- Closes a greased gear train on the side of a foundry robot's forearm. Two per robot, one on each side: 600 a year.
- Datum: the machined face, with x along the train. The face is an oblong with 110 mm end radii, centred at x = 0 and x = 300.
- M6 threads in the face: at x = 0, 75, 150, 225 and 300, y = ±101; on a 101 mm radius about x = 0 at 126, 162, 198 and 234°; and about x = 300 at -45, 0 and 45°.
- A rubber gasket, 0.8 mm thick when fitted, covers the rim from radius 93 to 109.5.
- Gears 90 mm across lie on y = 0, with centres from x = 0 to 340, up to 18 mm above the face. Shaft ends and screw heads reach 22.4 mm.
- Release spray, splashes and wash-down; IP67.

The cover has to press a gasket evenly and clear moving gears, and carries no other load. At 600 a year I sand-cast it in A356 on one core and machine only the rim, screw seats and holes.

The cavity is 24 mm deep, which with the gasket leaves 2.4 mm over the highest screw head. Its 92 mm end radius clears the last gear and leaves a rim 18 mm wide for the gasket and screws. The roof is 4 mm thick. Walls have 2° of draft so that the pattern and core box release.

The outside is 28 mm high, with its upper half bevelled in by 18 mm so that spray runs off. The seventeen screws sit in 12 mm counterbores on 12 mm of metal, and the counterbores run out through the bevel. The hole pattern is symmetrical about the long axis, so the same casting fits both sides.

CAD program (FreeCAD, mm):

```python
"""Wrist cover. z = 0 is its rim, which the gasket holds 0.8 above the datum face."""

import math
import FreeCAD as App
import Part
from FreeCAD import Vector

X, Y, Z = Vector(1, 0, 0), Vector(0, 1, 0), Vector(0, 0, 1)
CLEAR = {3: 3.4, 4: 4.5, 5: 5.5, 6: 6.6, 8: 9, 10: 11, 12: 13.5, 16: 17.5}  # clearance holes


def polar(radius, angle):
    return radius * math.cos(math.radians(angle)), radius * math.sin(math.radians(angle))


def rounded(corners):
    """A face in the YZ plane through corners (u, v) or (u, v, radius)."""
    points, runs = [Vector(0, c[0], c[1]) for c in corners], []
    for k, (corner, here) in enumerate(zip(corners, points)):
        radius = corner[2] if len(corner) > 2 else 0
        if not radius:
            runs.append([here])
            continue
        back = (points[k - 1] - here).normalize()
        on = (points[(k + 1) % len(points)] - here).normalize()
        half = back.getAngle(on) / 2
        reach = radius / math.tan(half)
        middle = here + (back + on).normalize() * (radius / math.sin(half) - radius)
        runs.append([here + back * reach, middle, here + on * reach])
    return joined(runs)


def joined(runs):
    edges = []
    for run, following in zip(runs, [*runs[1:], runs[0]]):
        if len(run) == 3:
            edges.append(Part.Arc(*run).toShape())
        edges.append(Part.LineSegment(run[-1], following[0]).toShape())
    return Part.Face(Part.Wire(edges))


HEAD_R = 110
HEAD_LENGTH = 300
COVER_SCREW_R = 101
COVER_POINTS = [
    *((x, j * COVER_SCREW_R) for x in range(0, HEAD_LENGTH + 1, HEAD_LENGTH // 4) for j in (-1, 1)),
    *(polar(COVER_SCREW_R, 90 + 36 * k) for k in range(1, 5)),
    *((HEAD_LENGTH + u, v) for u, v in (polar(COVER_SCREW_R, a) for a in (-45, 0, 45))),
]

COVER_HEIGHT, COVER_BEVEL, COVER_ROOM, COVER_SEAT, COVER_DRAFT = 28, (18, 14), (92, 24), 12, 2
COVER_CUTS = [Part.makeCylinder(12 / 2, COVER_HEIGHT - COVER_SEAT, Vector(*p, COVER_SEAT)) for p in COVER_POINTS]
COVER_HOLES = [Part.makeCylinder(CLEAR[6] / 2, COVER_SEAT + 1, Vector(*p, 0)) for p in COVER_POINTS]


def wrist_cover_casting(stock=1.5):  # machining allowance, on its rim
    slope = math.tan(math.radians(COVER_DRAFT))
    grown = stock * slope
    shoulder = COVER_HEIGHT - COVER_BEVEL[1]
    shoulder_r = HEAD_R - shoulder * slope
    section = rounded([
        (0, COVER_ROOM[1]),
        (COVER_ROOM[0] - COVER_ROOM[1] * slope, COVER_ROOM[1], 6),
        (COVER_ROOM[0] + grown, -stock),
        (HEAD_R + grown, -stock),
        (shoulder_r, shoulder),
        (shoulder_r - COVER_BEVEL[0], COVER_HEIGHT, 8),
        (0, COVER_HEIGHT),
    ])
    # one round end and one long side, then the same again turned about the middle
    end = section.revolve(Vector(0, 0, 0), Z, 180)
    side = section.extrude(X * HEAD_LENGTH)
    middle = Vector(HEAD_LENGTH / 2, 0, 0)
    others = [s.rotated(middle, Z, 180) for s in (end, side)]
    return end.multiFuse([side, *others]).removeSplitter()


cover = wrist_cover_casting(0)
cover = cover.cut(COVER_CUTS)
cover = cover.cut(COVER_HOLES)

result = cover
Part.show(result)
```
